A robot's left headlamp lies in a pocket that wraps round the corner of its plastic nose. This clear window closes it.

Datum: mid-plane (x, left), rear axle (y, rearward), ground (z).

- Pocket seen from the front: corners (124, 645), (185, 625), (326, 645), (326, 704), (124, 677); radii 20, 60, 0, 0, 60. From x = 124 it runs on level across the nose, round the light bar, to its mirror image on the right. Its walls taper about one degree.
- Inner end: a light bar stops at x = 122.
- Outer end: a slanted face through (y, z) = (-1036, 610) and (-955, 715).
- Nose surface, (x, y): (192, -1087), (272, -1044), (314, -965) at z = 600; (186, -1095), (257, -1042), (293, -960) at z = 700.
- Lamp tips behind: (146, -1093, 659), (190, -1081, 660), (234, -1058, 665).
- Reflector round the lamps: its face lies 17.8 mm below the nose's surface; its ribs rise 8 mm from that and stop 3 mm short of the pocket's top and bottom walls.
- Stones, sun, hosing; must come out for repair.
- 1,000 a year.

The pocket gives the outline and the nose gives the curve, which leaves the thickness, the fit and the way it is held.

Stones rule out a brittle plastic, so it is moulded in clear polycarbonate. Bare polycarbonate yellows and hazes in the sun, so it is a UV-stabilised grade with a UV-blocking hard coat on its front, as on a car's headlamp. An even 2.5 mm wall follows the nose round the corner. It fills evenly, bends the beam little and passes in front of the lamps' tips.

The front lies 0.3 mm below the nose's surface, so the edge of the pocket takes a scrape before the lens does. Round the rim there is 0.2 mm of play, filled with butyl, which seals against the hose and lets go when warmed. But butyl stays soft, and with nothing else the inner end could be pushed in: the tapered walls would stop it only after 11 mm, and the first lamp's tip is about 5 mm behind. Nor would the outer end be held against a knock from the side: the pocket's slanted face stops the lens only from sliding rearward. So the lens stands on the reflector with two feet, one behind the top edge and one behind the bottom edge, from the inner end round the corner to the outer end. They are 15 mm deep, from the lens's back at 2.8 mm to the reflector's face at 17.8. At about 2 mm thick they pass between the pocket's walls and the reflector's ribs, which stop 3 mm short of those walls. At the inner end the lens starts at x = 122.5, half a millimetre from the light bar. The rim and the outer sides of the feet have the pocket's own taper, which is also the draft that the mould needs. The feet's inner sides lean half a degree the other way, so that the mould's core comes out from between them. The gate is on that inner end, where the bar hides its mark.

The model, in build123d:

```python
"""Left headlamp lens, in UV-stabilised polycarbonate with a UV-blocking hard coat on its front."""

import math
from functools import cache
from build123d import *

X = Vector(1, 0, 0)
Z = Vector(0, 0, 1)
FRONT_LEVELS = [
    (400, [(0, -1125), (115, -1124), (225, -1112), (320, -1066), (390, -975), (438, -780), (468, -560), (478, -430), (520, -230), (400, 0), (0, 60)]),
    (500, [(0, -1108), (108, -1107), (205, -1095), (290, -1052), (338, -970), (376, -780), (402, -560), (428, -430), (497, -230), (400, 0), (0, 60)]),
    (600, [(0, -1102), (104, -1101), (192, -1087), (272, -1044), (314, -965), (350, -780), (380, -560), (403, -430), (482, -230), (400, 0), (0, 60)]),
    (700, [(0, -1114), (102, -1112), (186, -1095), (257, -1042), (293, -960), (333, -780), (370, -560), (390, -430), (474, -230), (400, 0), (0, 60)]),
    (800, [(0, -1138), (100, -1134), (180, -1110), (243, -1042), (271, -955), (313, -780), (358, -560), (386, -430), (470, -230), (400, 0), (0, 60)]),
    (900, [(0, -1160), (98, -1155), (174, -1124), (230, -1042), (250, -950), (292, -780), (345, -560), (384, -430), (468, -230), (400, 0), (0, 60)]),
]
LAMP_POCKET = [(124, 645, 20), (185, 625, 60), (326, 645), (326, 704), (124, 677, 60)]
LAMP_BAR_X = 122
LAMP_END = [(-1036, 610), (-955, 715)]
FOOT_ROOM = [(118, 647.6), (185, 626, 60), (300, 644.7), (300, 695.4), (255, 692), (210, 687.5), (118, 676)]  # between the feet, which are about 2 thick


def side_plane(x):
    """Sketch in (y, z); the normal is +x."""
    return Plane.YZ.offset(x)


def cross_plane(y):
    """Sketch in (x, z); the normal is -y."""
    return Plane.XZ.offset(-y)


def both_sides(half):
    """A symmetric outline from the corners of its +x half."""
    return [*half, *[(-p[0], *p[1:]) for p in reversed(half) if p[0]]]


def rounded_path(corners, closed=True):
    """Lines and tangent arcs through (point, radius) corners."""
    turns = []
    for k, (p, r) in enumerate(corners):
        if not r or not closed and k in (0, len(corners) - 1):
            turns.append((p, None, p))
            continue
        back, on = (corners[k - 1][0] - p).normalized(), (corners[(k + 1) % len(corners)][0] - p).normalized()
        half = math.radians(back.get_angle(on)) / 2
        turns.append((p + back * (r / math.tan(half)), p + (back + on).normalized() * (r / math.sin(half) - r), p + on * (r / math.tan(half))))
    edges = []
    for k, (a, middle, b) in enumerate(turns):
        if middle is not None:
            edges.append(Edge.make_three_point_arc(a, middle, b))
        if (closed or k < len(turns) - 1) and (turns[(k + 1) % len(turns)][0] - b).length > 1e-6:
            edges.append(Edge.make_line(b, turns[(k + 1) % len(turns)][0]))
    return Wire(edges)


def turning(corners):
    """1 if the corners run anticlockwise, else -1."""
    return math.copysign(1, sum(a[0] * b[1] - a[1] * b[0] for a, b in zip(corners, [*corners[1:], corners[0]])))


def outline(corners):
    """A face through corners (u, v) or (u, v, radius)."""
    return Face(rounded_path([(Vector(*p[:2]), p[2] if len(p) > 2 else 0) for p in corners[::int(turning(corners))]]))


def inset(corners, by, closed=True):
    """The corners moved inward (on an open line: to its left); radii follow."""
    way, moved = turning(corners) if closed else 1, []
    for k, p in enumerate(corners):
        here = Vector(*p[:2])
        a, b = here - Vector(*corners[k - 1][:2]), Vector(*corners[(k + 1) % len(corners)][:2]) - here
        if not closed:
            a, b = b if k == 0 else a, a if k == len(corners) - 1 else b
        a, b = a.normalized(), b.normalized()
        q = here + Z.cross(a + b) * (way * by / (1 + a.dot(b)))
        radius = p[2] if len(p) > 2 else 0
        moved.append((q.X, q.Y, radius and max(radius - by * way * math.copysign(1, a.cross(b).Z), 0.5)))
    return moved


def prism(plane, corners, depth):
    return Solid.extrude(plane * outline(corners), plane.z_dir * depth)


def tapered(plane, *sections):
    """A ruled body through (height above the plane, corners) sections."""
    return Solid.make_loft([plane.offset(h) * outline(c).outer_wire() for h, c in sections], ruled=True)


def block(x0, x1, y0, y1, z0, z1):
    return Solid.make_box(x1 - x0, y1 - y0, z1 - z0, Plane((x0, y0, z0)))


def hull(levels, wall=0.0, ruled=False):
    """A smooth upright body through plan outlines (z, [(x, y) from the front's middle round the left side to the rear's middle]), moved in by wall."""
    rings = [[Vector(-x, y, z) for x, y in half[:0:-1]] + [Vector(x, y, z) for x, y in half] for z, half in levels]
    guide, knots = rings[len(rings) // 2], [0.0]
    for a, b in zip(guide, guide[1:]):
        knots.append(knots[-1] + (b - a).length)
    wires = []
    for k, ring in enumerate(rings):
        below, above, points = rings[max(k - 1, 0)], rings[min(k + 1, len(rings) - 1)], []
        curve = Edge.make_spline(ring, [-X, -X], parameters=knots, scale=False).geom_adaptor()
        for i, p in enumerate(ring):
            inward = Z.cross(Vector(curve.DN(knots[i], 1))).normalized()
            rise = above[i] - below[i]
            points.append(p + inward * (wall * math.hypot(1, rise.dot(inward) / rise.Z)))
        wires.append(Wire([Edge.make_spline(points, [-X, -X], parameters=knots, scale=False)]))
    return Solid.make_loft(wires, ruled)


@cache
def body_front(wall):
    return hull(FRONT_LEVELS, wall)


def lamp_reach(by):
    """All that lies ahead of the lamps' slanted ends."""
    return prism(side_plane(-400), [(-1250, 610), *inset(LAMP_END, by, closed=False), (-1250, 715)], 800)


def lamp_tunnel(by):
    """The lamps' outline, drawn back with draft."""
    shape = inset(both_sides(LAMP_POCKET), by)
    return tapered(cross_plane(-940), (0, inset(shape, 2.5)), (190, inset(shape, -1))) & lamp_reach(by)


def foot_room():
    """The room between the feet; it widens rearward, so that the mould's core comes out."""
    return tapered(cross_plane(-940), (0, FOOT_ROOM), (190, inset(FOOT_ROOM, 1.7)))


front = 0.3
back = 2.8
foot = 15  # from the lens's back to the reflector's face
x0 = LAMP_BAR_X + 0.5
x1 = 330
play = 0.2

with BuildPart() as layer:
    add(lamp_tunnel(play) & block(x0, x1, -1200, -900, 600, 720) & body_front(front))
    add(body_front(back + foot), mode=Mode.SUBTRACT)
    add(foot_room() & body_front(back), mode=Mode.SUBTRACT)  # leaves the window and its two feet

result = layer.part
```
